It closes the wiring chamber of a flameproof motor, and service people must be able to get it out again. Origin: centre of the chamber's mouth, at the seat round it; mm.

- Mouth: round-ended, 36 × 18. A screw head inside comes to 16.7 below the seat, and the ends of three crimp splices to 16.4.
- Recess round the seat, 6 deep: x ±24.9, y -15 to 16.5, corner radius 3.2; its upper corners are cut from (24.9, 7) to (16.8, 16.5).
- M3 threads in the housing at (±16, 12.5) and (±17, -12).
- Flame path at least 12.5 long, gap at most 0.2, with a seal outside it.
- Explosion test at 22.5 bar; solvent spray outside.
- 400 a year.

The flame path decides the depth. A spigot 16 long has a 0.5 chamfer at its end and an O-ring groove that starts 2.7 below the seat, which leaves 12.8 between them. Starting 3 below, the groove would leave exactly 12.5, the least allowed, and a cover cut slightly short would miss the need. The 0.3 to spare allows ±0.1 on each of the three sizes. The groove is 2 wide, so it ends 0.7 below the seat, still clear of the 0.5 chamfer round the mouth. The spigot stops 0.7 short of the screw head inside and 0.4 short of the splices. With 0.05 of gap all round, the play is 0.1.

Such a fit needs machining, so the cover is milled from 6061-T6 and anodised. The spigot stays solid, which keeps it stiff.

At 22.5 bar the mouth's 580 mm² push with 1.3 kN, about 330 N on each of four M3 screws. The flange is 3.5 thick and follows the recess with 0.15 of play.

A close spigot with an O-ring doesn't pull out by hand. Two M3 threads at x ±21.5, outside the seal, take the cover's own screws and jack it off the seat. A rib 20 × 8 and 4.5 high then gives fingers a hold.

The part in FreeCAD (millimetres):

```python
"""Terminal cover.

The origin is on the motor's shaft, at its front mounting face: the centre of the chamber's mouth, at the seat,
lies at (0, 45, 106). Z points out of the chamber.
"""

import math
import FreeCAD as App
import Part
from FreeCAD import Vector

SQUARE = 60
LEAD_IN = 0.5
LENGTH = 112
ARM = 20
BOX_HALF = 27
BOX_TOP = 63
BOX_EAVE, BOX_ROOF = 52.5, 17.5
DRAFT = 1
MOUTH_W, MOUTH_H, MOUTH_Y = 36, 18, 45
COVER_T, RIM, RECESS_R, RECESS_PLAY = 3.5, 1.5, 3.2, 0.15  # the covers lie sunk in the rear face
COVER_FLOOR = LENGTH - 6
CLEARANCE = {3: 3.4}
COVER_SCREWS = [(side * x, y) for x, y in ((16, 57.5), (17, 33)) for side in (-1, 1)]
JACK_M, JACK_X = 3, 21.5  # two of the terminal cover's own screws jack it out
GROOVE_W = 2
GROOVE_DEPTH = 1.2
COVER_GROOVE = COVER_FLOOR - 2.7  # leaves a flame path of 12.8: 12.5 and 0.3 for tolerances
COVER_GAP, COVER_SPIGOT_END = 0.05, 90
HANDLE_L, HANDLE_W, HANDLE_H, HANDLE_R = 20, 8, 4.5, 2  # a rib to hold the terminal cover by
SLOPE = math.tan(math.radians(DRAFT))
JACKS = [(-JACK_X, MOUTH_Y), (JACK_X, MOUTH_Y)]


def cover_outline(inset=0):
    """The terminal cover's recess, or its flange."""
    foot, inset = SQUARE / 2 + inset, inset + RIM
    half = BOX_HALF - SLOPE * (BOX_EAVE - ARM) - inset
    right = [(half, foot), (half, BOX_EAVE - 0.36 * inset), (BOX_ROOF - 0.47 * inset, BOX_TOP - inset)]
    return right + [(-x, y) for x, y in reversed(right)]


def slot(width, height, z, length):
    """A solid with the mouth's rounded outline, from z upwards."""
    x, r = (width - height) / 2, height / 2
    low, high = MOUTH_Y - r, MOUTH_Y + r
    wire = Part.Wire([
        Part.LineSegment(Vector(-x, low, z), Vector(x, low, z)).toShape(),
        Part.Arc(Vector(x, low, z), Vector(x + r, MOUTH_Y, z), Vector(x, high, z)).toShape(),
        Part.LineSegment(Vector(x, high, z), Vector(-x, high, z)).toShape(),
        Part.Arc(Vector(-x, high, z), Vector(-x - r, MOUTH_Y, z), Vector(-x, low, z)).toShape(),
    ])
    return Part.Face(wire).extrude(Vector(0, 0, length))


def round_corners(solid, radius):
    """Fillet the upright edges of a prism."""
    return solid.makeFillet(radius, [e for e in solid.Edges if e.BoundBox.ZLength > 1])


COVER_BACK = COVER_FLOOR + COVER_T

spigot = slot(MOUTH_W - 2 * COVER_GAP, MOUTH_H - 2 * COVER_GAP, COVER_SPIGOT_END, COVER_FLOOR - COVER_SPIGOT_END)
spigot = spigot.makeChamfer(LEAD_IN, [e for e in spigot.Edges if abs(e.CenterOfMass.z - COVER_SPIGOT_END) < 1e-4])

groove = slot(MOUTH_W, MOUTH_H, COVER_GROOVE, GROOVE_W).cut(
    slot(MOUTH_W - 2 * GROOVE_DEPTH, MOUTH_H - 2 * GROOVE_DEPTH, COVER_GROOVE, GROOVE_W))
spigot = spigot.cut(groove)

points = [Vector(x, y, COVER_FLOOR) for x, y in cover_outline(RECESS_PLAY)]
flange = Part.Face(Part.makePolygon(points + points[:1])).extrude(Vector(0, 0, COVER_T))
flange = round_corners(flange, RECESS_R)
holes = [Part.makeCylinder(CLEARANCE[3] / 2, COVER_T + 2, Vector(x, y, COVER_FLOOR - 1)) for x, y in COVER_SCREWS]
# M3, outside the O-ring
holes += [Part.makeCylinder(JACK_M / 2, COVER_T + 2, Vector(x, y, COVER_FLOOR - 1)) for x, y in JACKS]
flange = flange.cut(holes)

handle = Part.makeBox(HANDLE_L, HANDLE_W, HANDLE_H, Vector(-HANDLE_L / 2, MOUTH_Y - HANDLE_W / 2, COVER_BACK))
handle = round_corners(handle, HANDLE_R)

result = flange.multiFuse([spigot, handle]).removeSplitter()
Part.show(result)
```
